A track sprocket is pulled onto its drive shaft by one central M12 bolt. This piece passes the bolt's force to the sprocket.

- The sprocket's hub ends in a flat face of 61 mm diameter, with a 30 mm bore and a 0.5 mm chamfer. A keyway 8 mm wide and 3.3 mm deep runs out through this face.
- The shaft fills the bore and ends 1 mm below that face. It must not be touched.
- The bolt's head is 18 mm across flats.
- The bolt pulls with up to 30 kN.
- The place is open to mud, wet grass and stones.
- 1,200 a year.

The piece has to bridge a 30 mm hole with 30 kN in its middle, so bending decides its thickness. The hub supports it at a radius of about 17.5 mm and the bolt's head presses at about 7.6 mm. Across a diameter that gives 30,000 / π x 9.9 = 95 N m.

At 40 mm diameter, 10 mm thick and with a 12.5 mm bore, the stress is 206 MPa, which C45 carries. At 5 mm it would be four times as much, and the washer would dish and let the bolt go slack.

The 40 mm diameter covers the keyway and leaves about 415 mm² on the hub, so the iron sees 72 MPa. It is turned, bored and parted from bar, with 0.5 mm chamfers, and zinc plated against rust.

The part in build123d (millimetres):

```python
"""Sprocket washer."""

from build123d import *

END_WASHER_T = 10


def turned(*corners, mode=Mode.ADD):
    """Revolves a half section (radius, z) about z; a third number chamfers that corner."""
    points = []
    for before, c, after in zip(corners[-1:] + corners, corners, corners[1:] + corners[:1]):
        at = Vector(c[0], 0, c[1])
        points += [at + (Vector(o[0], 0, o[1]) - at).normalized() * c[2] for o in (before, after)] if len(c) == 3 else [at]
    return revolve(Face(Wire.make_polygon(points)), Axis.Z, mode=mode)


bore = 12.5
outer = 40
length = END_WASHER_T
edge = 0.5

with BuildPart() as ring:
    turned((bore / 2, 0, edge), (outer / 2, 0, edge), (outer / 2, length, edge), (bore / 2, length, edge))

result = ring.part
```
